To change the print in a box lid, the owner draws a close-fitting backer panel out of its recess. This part gives the fingers something to hold.

- It lies flat against the panel's underside, held by one rivet with a 4 mm shank and an 8 mm head.
- The rivet is on the panel's long centreline, 15 mm from one end.
- A turn button reaches in over that end. Its tip stops 9.5 mm from the rivet's centre, and the tab must not lie under it.
- Towards the middle of the panel, the next obstacle is more than 50 mm away.
- A firm pull is taken as 10 N, about 50 times in the box's life.
- Letters and jewellery lie below, so it should be thin and soft, without sharp corners.
- One per box, 2,000 boxes a year.

Only the side towards the panel's middle has room, so the tab's free end points that way. It runs 28 mm from the rivet's centre, which leaves 24 mm beyond the head for finger and thumb. The other end stops 8 mm from the centre, 1.5 mm short of the button.

Leather 1 mm thick lies flat, bends up easily and will not scratch what is stored below. The tab is 16 mm wide. Beside the 4.1 mm hole, 11.9 mm² of leather remains, so a 10 N pull gives 0.8 MPa, which is little for leather. The rivet's head also spreads the load round the hole.

Corners of 5 mm radius leave no points to catch or curl. One stroke of a steel-rule die cuts the outline and the hole, with about 6 mm of leather around the hole at its nearest edges.

The model, in FreeCAD:

```python
"""Pull tab."""

import FreeCAD as App
import Part
from FreeCAD import Vector

RIVET_HOLE_D = 4.1
TAB_L, TAB_W, TAB_T, TAB_R = 36, 16, 1, 5

# lies under the backer
tab = Part.makeBox(TAB_L, TAB_W, TAB_T, Vector(TAB_W / 2 - TAB_L, -TAB_W / 2, 0))
corners = [e for e in tab.Edges if e.BoundBox.ZLength > TAB_T / 2]
tab = tab.makeFillet(TAB_R, corners)
tab = tab.cut(Part.makeCylinder(RIVET_HOLE_D / 2, TAB_T + 2, Vector(0, 0, -1)))

result = tab
Part.show(result)
```
